The engine's air mast, a steel tube 50 x 50 with 6 mm outer corners, rises through the sheet cover over our robot's electronics. The cover lifts straight up past the mast's wide head, so it has a big notch. We need a part that stays on the mast and closes this notch from below.

From the mast's axis the notch reaches 108 to each side and 118 forward. To the rear it is open, and the cover ends 56 behind the axis. A foam strip, squeezed to about 3 mm, goes between your part and the cover's underside on the notch's three closed sides. Rain that falls into the notch must run off at the rear. It carries only the foam's pressure. One per robot, 40 a year.

The notch is closed on three sides and open at the fourth, and the part copies that. It is a flat plate that laps under the cover by 12 mm left, right and in front, which gives the foam a seat 12 wide. At the rear it ends level with the cover, with no lip, so water runs off there. That makes it 240 x 186.

Only foam presses on it, so 2 mm sheet will do. S235 welds directly to the steel mast. The square hole is 51 with 5 mm corners. One of 50.2 with 6 mm corners would leave 0.1 of play a side on a tube of exactly 50. That is too tight: structural tube of this size may measure up to 50.5, 0.3 more than such a hole, and then the plate wouldn't go on. The hole of 51 clears the largest tube by 0.25 a side and leaves a gap that a weld closes.

It is laser-cut, then tumbled, because hands reach past it when the cover is off, and coated together with the mast.

The part in CadQuery (millimetres):

```python
"""Mast apron. Shuts the notch by which the cover is lifted past the mast's head.

The origin lies on the mast's axis, in the plate's upper face; y runs rearward.
"""

import cadquery as cq

DECK_BACK = 1476
COVER_T = 2
APRON_HALF = 108
APRON_FRONT = 118
APRON_LAP = 12
MAST_Y = 1420
MAST = (50, 50, 3)
MAST_GAP = 0.5  # a side; the tube may measure up to 50.5

front = -APRON_FRONT - APRON_LAP
back = DECK_BACK - MAST_Y

plate = (
    cq.Workplane("XY", origin=(0, front, -COVER_T))
    .box(2 * (APRON_HALF + APRON_LAP), back - front, COVER_T, centered=(True, False, False))
    .edges("|Z")
    .fillet(6)
)

mast_hole = (
    cq.Workplane("XY", origin=(0, 0, -COVER_T))
    .rect(MAST[0] + 2 * MAST_GAP, MAST[1] + 2 * MAST_GAP)
    .extrude(COVER_T)
    .edges("|Z")
    .fillet(2 * MAST[2] - 1)
)

result = plate.cut(mast_hole)
```
